The side bays of a competition robot's chassis are each framed by an inner and an outer rail. This part joins the two rails at the end of a bay and keeps them square when the robot is rammed.

- The rails are 25 x 25 mm aluminium tube with 3 mm walls. Their facing sides are 83 mm apart.
- An end panel lies flat against the rails' ends; the part must back it in that same plane.
- It may not stand above or below the rails.
- Worst load: 360 N from another robot, at mid-span, square to the panel.
- It never has to come out.
- The robot is within 2 kg of its mass limit.
- Six are needed a year, for one robot.

The piece is a short beam that must stay flush with its rails, so I cut it from the same 25 x 25 x 3 tube in 6061-T6. Sawn square to 83 mm, it butts against both rails and can be TIG welded all round, wall to wall of equal thickness. The beads are then dressed flush on top, underneath and on the panel's side, or they would hold the panel off.

Strength doesn't decide the section. A 360 N push at mid-span gives 360 x 83 / 4 = 7.5 N m, and the tube's section modulus of 1,735 mm³ keeps that near 4 MPa. The full 25 mm height and depth are there for a long weld that resists racking and for a flat back to the panel.

Solid bar would do the same at 140 g apiece. The tube weighs 59 g, which saves about half a kilogram over six. Welded all round without a hole, it would shut in air that swells with the heat and blows through the last of the bead. So a 3 mm vent hole goes through the wall that faces away from the panel, at mid-span, far from both welds. Even with a threefold peak at the hole's edge, the stress there stays under 15 MPa. Turned end for end, the same piece suits the front or the rear of a bay; sawing and drilling that hole are the only operations.

CAD program (build123d, mm):

```python
"""End tie."""

from build123d import *

WIDTH = 900
TUBE, WALL = 25, 3
PANEL, SIGN = 3, 2
VENT = 3  # lets hot air out while the tie is welded all round
FRAME_Y = WIDTH / 2 - PANEL - SIGN
WELL_Y = 312  # half the well in which the ball frame lies
OUTER_Y = FRAME_Y - TUBE / 2
INNER_Y = WELL_Y + TUBE / 2
BAY = OUTER_Y - INNER_Y - TUBE
X = Vector(1, 0, 0)
UP = (Align.CENTER, Align.CENTER, Align.MIN)
DRILL_LIST = []  # diameter, depth, way, mouth and countersink of each hole drawn


def holes(d, depth, way, *points, sunk=0):
    """Drills the part in work from each point along way; sunk is the countersink's diameter."""
    DRILL_LIST.extend((d, depth, way, Vector(point), sunk) for point in points)
    with Locations(*(Plane(point, z_dir=way) for point in points)):
        Cylinder(d / 2, depth, align=UP, mode=Mode.SUBTRACT)
        if sunk:
            Cone(sunk / 2, d / 2, (sunk - d) / 2, align=UP, mode=Mode.SUBTRACT)


way = "y"
length = BAY
w = TUBE
h = TUBE
wall = WALL
drilled = [(VENT, WALL, X, [(-TUBE / 2, 0, 0)])]  # this wall faces away from the panel

across = {"x": Plane.YZ, "y": Plane.ZX, "z": Plane.XY}[way]
with BuildPart() as part:
    with BuildSketch(across):
        Rectangle(w, h)
        if wall:
            Rectangle(w - 2 * wall, h - 2 * wall, mode=Mode.SUBTRACT)
    extrude(amount=length / 2, both=True)
    for d, depth, along, points, *sunk in drilled:
        holes(d, depth, along, *points, sunk=sum(sunk))

result = part.part
```
